A flat piston face, 24.6 mm across, strikes this ring at the end of every outward stroke, bringing about 0.13 J and then resting on it with 344 N. The ring snaps into a plastic pocket 18.4 mm in diameter and 2 mm deep, where a bead narrows the opening to 17.8 mm from 1.3 mm above the floor, and the piston should stop 3 mm above that floor without striking the pocket's rim. A 12 mm rod slides through the middle, the air is dry or lightly greased at -10 to 60 °C, and the yearly need is 10,000.

The ring has 1 mm between its face and the pocket's rim in which to stop the piston. Taking 0.13 J over that distance needs 130 N on average, besides the thrust, so the material must be stiff for an elastomer. I choose TPU of 95 Shore A and mould it.

The foot is 18.4 mm wide and 1 mm high and fills the pocket under the bead. A 45° step leads to a 17.5 mm body, which clears the opening by 0.15 mm all round. The hole is 13 mm, so the rod has 0.5 mm of room when the ring bulges.

Both top edges are rounded by 0.4 mm. The flat between them is about 70 mm², which puts 5 MPa on it at 344 N. How much energy it takes over millions of strokes is still to be tested.

The part in build123d (millimetres):

```python
"""Bumper."""

from build123d import *

MOULD_R = 0.4
POCKET_D = 18.4
BEAD_AT = 1
BUMPER_D, BUMPER_ID, BUMPER_T = 17.5, 13, 3


def half_section(points):
    """Half the section of a round piece, from its (diameter, z) corners."""
    with BuildSketch(Plane.XZ) as section:
        with BuildLine():
            Polyline([(d / 2, z) for d, z in points], close=True)
        make_face()
    return section.sketch


def rim(part, d, z):
    """The round edge of diameter d at height z."""
    return min(part.edges().filter_by(GeomType.CIRCLE), key=lambda e: abs(2 * e.radius - d) + abs(e.arc_center.Z - z))


step = (POCKET_D - BUMPER_D) / 2
with BuildPart() as bumper:
    revolve(half_section([(BUMPER_ID, 0), (POCKET_D, 0), (POCKET_D, BEAD_AT), (BUMPER_D, BEAD_AT + step), (BUMPER_D, BUMPER_T),
                          (BUMPER_ID, BUMPER_T)]), Axis.Z)
    fillet([rim(bumper, POCKET_D, 0), rim(bumper, BUMPER_D, BUMPER_T), rim(bumper, BUMPER_ID, BUMPER_T)], MOULD_R)

result = bumper.part
```
